Turning a mower's height dial rotates a drum with a spiral ramp inside, and this part makes the cutting deck follow the ramp. The deck hangs from an upright nylon post, 8.4 mm square at the top and widening 0.6 degrees a side; a 12 mm washer on its end rests on your part. Over a bump the post must slide up through it by 20 mm. From the centre of the post's top, the ramp's upper face lies 20.3 mm behind and 1.6 mm down. The ramp is 2.6 mm thick, climbs 50 mm a turn at 21.5 mm radius, and its axis leans 5 degrees, top ahead. The drum is acetal; its bore is 32 mm, centred 1.4 mm ahead of the post, and the ramp's outer wall is 27 mm from that centre. The deck weighs 12 N; count on 36 N. It works damp and dusty, without grease. Annual quantity 30,000.

Everything here slides dry, so the part is moulded in acetal, which runs well on the nylon post. The ramp is acetal too, and acetal on acetal squeaks and wears faster than two unlike plastics. That is bearable here, because the dial's whole range of 288 degrees slides the nub only about 115 mm. The body is a block 14 mm square and 14 mm high, small enough for the drum's bore. Its square hole has 0.4 mm of room on each side and the post's own taper, so the post slides up freely but stops the fork from turning with the drum.

Two fingers reach back, one over the ramp and one under it, each ending in a ball-shaped nub of 2.2 mm radius. A ball touches the sloping, leaning ramp properly at any angle, where a flat would ride on an edge. The nubs leave 0.6 mm of play, so the ramp doesn't bind.

The upper finger carries the deck. It is 4.8 mm thick and 4.3 mm high, and the nub sits 7 mm from its root: 36 N x 7 mm gives about 17 MPa, which acetal stands. It would not stand someone forcing the dial up against a jammed deck.

The part in CadQuery (millimetres):

```python
"""Lift fork. Its two nubs straddle the drum's ramp. The post slides up through it when the deck rides over a bump.
The origin is on the floor under the mower's rear axle, with z up and -y ahead; the centre of the post's top is at (0, -148, 172)."""

import math
import cadquery as cq

CUT_TRAVEL = 20
DIAL_Y, DIAL_Z, CONSOLE_TILT, DIAL_STEP, DIAL_STEPS = -150, 178.5, 5, 36, 4  # degrees a click, clicks each way
CONSOLE = cq.Location((0, DIAL_Y, DIAL_Z), (1, 0, 0), CONSOLE_TILT)  # a frame whose z runs up the axis of the dial and drum
THIN_WALL = 2.6
RAMP_MID = -10
RAMP_R = 21.5
NUB_R = 2.2
RAMP_LEAD = CUT_TRAVEL * 360 / (DIAL_STEP * DIAL_STEPS)
LIFT_POST_Y = -148


def rounded_rect(width, length, r):
    return cq.Sketch().rect(width, length).vertices().fillet(r).reset()


NUB_OFFSET = NUB_R * math.hypot(1, RAMP_LEAD / (2 * math.pi * RAMP_R))
NUBS = [(CONSOLE * cq.Location((0, RAMP_R, z))).toTuple()[0] for z in (RAMP_MID + NUB_OFFSET, RAMP_MID - THIN_WALL - NUB_OFFSET - 0.6)]  # the centres of the fork's nubs, over and under the ramp
LIFT_POST_TOP = round(NUBS[0][2]) - 1
LIFT_POST = 8.4
FORK_HEIGHT = 14


def lift_fork_blank():
    (_, over_y, over_z), (_, under_y, under_z) = NUBS
    back = LIFT_POST_Y + 6.6
    fingers = [
        (back, under_z - 6),
        (under_y + 2.6, under_z - 4),
        (under_y + 2.6, under_z - 0.3),
        (back + 6.5, under_z - 0.3),
        (back + 6.5, over_z + 0.3),
        (over_y + 2.6, over_z + 0.3),
        (over_y + 2.6, over_z + 4.6),
        (back, over_z + 4.6),
    ]
    profile = (
        cq.Sketch()
        .polygon(fingers + fingers[:1])
        .vertices(cq.selectors.BoxSelector((back + 6, under_z - 1, -1), (back + 7, over_z + 1, 1)))
        .fillet(2)
        .reset()
        .vertices(">Y")
        .fillet(1)
        .reset()
        .vertices(cq.selectors.NearestToPointSelector((under_y + 2.6, under_z - 4, 0)))
        .fillet(1)
        .reset()
    )
    sleeve = (
        cq.Workplane("YZ", origin=(0, LIFT_POST_Y, LIFT_POST_TOP - FORK_HEIGHT / 2))
        .placeSketch(rounded_rect(14, FORK_HEIGHT, 0.8))
        .extrude(7, taper=0.6)
    )
    plate = cq.Workplane("YZ").placeSketch(profile).extrude(2.4, taper=1)
    nubs = cq.Workplane("XY").pushPoints(NUBS).sphere(NUB_R, direct=(1, 0, 0))
    return sleeve.union(plate).mirror("YZ", union=True).union(nubs)


def lift_fork_core():
    return (
        cq.Workplane("XY", origin=(0, LIFT_POST_Y, LIFT_POST_TOP))
        .placeSketch(rounded_rect(LIFT_POST + 2 * 0.4, LIFT_POST + 2 * 0.4, 1.5 + 0.4))
        .extrude(-50, taper=-0.6)
    )


result = lift_fork_blank().cut(lift_fork_core())
```
